Two vacuum reserve tanks lie side by side on a flat mounting plate, and this part closes their rear ends, carries their ports and holds that end down. The tanks are 100 mm square steel tubes with 2.5 mm walls, centred 51 mm to either side of a middle line and 60 mm above the mounting plate. Two M5 screws, 226 mm apart, enter the plate 16 mm ahead of the tubes' rear ends. Each tank needs an inlet and an outlet of 8 mm bore: from the middle line, plus being to the left as seen from behind with the mounting plate below, at −25 and −65 mm for one and at 85 and 10 mm for the other, at heights of 57, 82, 73 and 82 mm in that order. The inside is 0.7 bar below the air outside and must not leak. Sixty a year, for outdoor use.

One piece can be lid, port plate and foot. It is laser-cut from 4 mm S235 and folded once, then welded gas-tight to both tubes and zinc-coated. That weld sets the part's shape. A foot of the full width, 30 mm deep and 6 mm below the tubes, would keep a torch from their undersides, so the foot is cut back to two tabs, 18 mm wide and centred on the screws. Between them the plate ends 2 mm below the tubes, which leaves a ledge for the weld. Nor does a torch reach between the tubes' facing walls, 2 mm apart, so the plate has a slot 5 mm wide on the middle line, from 12 to 108 mm above the mounting plate, through which both facing walls are welded from behind until it is full, then dressed flush before any boss goes on. Past the slot's ends, the weld from outside runs in between the tubes' rounded corners to meet it.

Vacuum pushes on each 95 mm square opening with 0.07 MPa × 9,025 mm² = 0.63 kN. A clamped 4 mm plate sees about 12 MPa from that.

The plate is 206 mm wide at the top, 2 mm past the tubes on each side, and widens to 244 mm at the foot to reach the screws. The tabs fold forward beside the tanks, so they add nothing to their length. They are 30 mm deep, with 5.5 mm holes 20 mm from the outer face. Their inner edges stand 3 mm outside the tubes' sides, and their upper sides lie 6 mm lower than the tubes. The four 8 mm port holes are cut with the outline, and threaded bosses can be welded over them.

The model, in CadQuery:

```python
"""Tank end."""

import math
import cadquery as cq

STOUT = 4
PLATE = 8
CLEAR = {3: 3.4, 5: 5.5, 6: 6.6, 8: 9, 10: 11, 12: 13.5, 16: 17.5}
BODY_IN = 85
BODY_OUT = BODY_IN + PLATE
PORT_D = 10
CIRCUIT_Z = (135, 60)
TANK_Z = 70
TANK_PITCH = 102
TANK_OFF = 60
TANK_BOLT = 20
TANK_BOLT_PITCH = 226
TANK_TAB = 18  # the foot is two tabs, so that a torch reaches the tubes' undersides
TANK_SLOT = (5, 12, 108)  # width, lower and upper end; the tubes' facing walls are welded through it
TANK_INLETS = [(150, 95), (166, -15)]
TANK_OUTLETS = [(175, z) for z in CIRCUIT_Z]

ports = TANK_INLETS + TANK_OUTLETS

half, bend, foot = (TANK_BOLT_PITCH + TANK_TAB) / 2, 2 * STOUT, TANK_BOLT + 2
wide, low, high = TANK_SLOT
top = TANK_OFF + TANK_PITCH / 2

plate = (
    cq.Workplane("XY")
    .polyline([
        (half, bend), (half, TANK_BOLT), (TANK_PITCH + 1, top),
        (-TANK_PITCH - 1, top), (-half, TANK_BOLT), (-half, bend),
    ])
    .close()
    .extrude(STOUT)
    .edges("|Z").filter(lambda e: abs(e.Center().y - TANK_BOLT) < 0.01).fillet(5)
    .edges("|Z and >Y").fillet(6)
)
holes = (
    cq.Workplane("XY")
    .pushPoints([(TANK_Z - z, y - BODY_OUT) for y, z in ports])
    .circle((PORT_D - 2) / 2)
    .extrude(STOUT)
)
slot = cq.Workplane("XY").center(0, (low + high) / 2).rect(wide, high - low).extrude(STOUT)

# one tab of the foot, with its bend
c = math.cos(math.radians(45))
tab = (
    cq.Workplane("YZ", origin=(half - TANK_TAB, 0, 0))
    .moveTo(bend, 0)
    .threePointArc((bend - bend * c, bend - bend * c), (0, bend))
    .lineTo(0, bend + foot)
    .lineTo(STOUT, bend + foot)
    .lineTo(STOUT, bend)
    .threePointArc((bend - STOUT * c, bend - STOUT * c), (bend, STOUT))
    .close()
    .extrude(TANK_TAB)
    .edges("|Y and >Z").fillet(6)
)
bolts = (
    cq.Workplane("XZ")
    .pushPoints([(-TANK_BOLT_PITCH / 2, TANK_BOLT), (TANK_BOLT_PITCH / 2, TANK_BOLT)])
    .circle(CLEAR[5] / 2)
    .extrude(bend, both=True)
)

result = plate.cut(holes).cut(slot).union(tab).union(tab.mirror("YZ")).cut(bolts)
```
